Circuit boards 1.6 mm thick are spray-coated on a moving table, and four supports must locate each board by its 3.2 mm tooling holes and keep its underside off the table. The table is 10 mm thick with M4 threads right through. The load is up to 10 kg in all, accelerated sideways at 3 m/s², and the spray nozzle passes 10 mm above the board. Lacquer and solvent reach the supports; the yearly need is 1,600.

One turned piece can do the carrying and the locating. Stainless 303 cuts freely and stands the solvent that cleans off lacquer.

An 8 mm collar lifts the board 4 mm and gives it a seat well outside the 3.2 mm hole. Above it a 3 mm pin enters the hole with 0.2 mm of play, and its tapered end helps the operator find it. The pin ends 3.4 mm above the board, so the nozzle clears it by 6.6 mm.

If one pin takes the whole 30 N of side force at the board's mid-thickness, it bends with 30 x 0.8 / 2.65 = 9 MPa.

The M4 stud is 7 mm long and stays inside the table. A relief under the collar lets the collar seat flat on the table.

With a round, smooth collar no spanner could tighten the pin, or free it once lacquer has stuck it in the table. The collar therefore has two flats, 7 mm across and over its full height; beside them the board's seat is still 1.9 mm wide.

The part in build123d (millimetres):

```python
"""Board pin. Carries the circuit board that is coated, by a tooling hole."""

from build123d import *

STUD_RELIEF, STUD_NECK = {4: 1.2, 6: 1.6}, {4: 3, 6: 4.6}
BOARD_PIN_STUD, BOARD_PIN_H, BOARD_PIN_FLATS = 7, 4, 7


def turned(*outline, mode=Mode.ADD):
    """Revolves an outline of (radius, height) about Z."""
    with BuildSketch(Plane.XZ) as half:
        Polygon(*outline, align=None)
    revolve(half.sketch, Axis.Z, mode=mode)


def stud(size, length):
    """Outline of a threaded stud under a shoulder, with its chamfer and relief."""
    r, neck, relief = size / 2, STUD_NECK[size] / 2, STUD_RELIEF[size]
    return (0, -length), (neck, -length), (r, r - neck - length), (r, -relief), (neck, -relief), (neck, 0)


with BuildPart() as pin:
    turned(*stud(4, BOARD_PIN_STUD), (4, 0), (4, BOARD_PIN_H), (1.5, BOARD_PIN_H), (1.5, 8), (0.7, 9), (0, 9))
    for side in (-1, 1):  # flats for a spanner
        with Locations((side * (BOARD_PIN_FLATS / 2 + 1), 0, BOARD_PIN_H / 2)):
            Box(2, 8, BOARD_PIN_H, mode=Mode.SUBTRACT)

result = pin.part
```
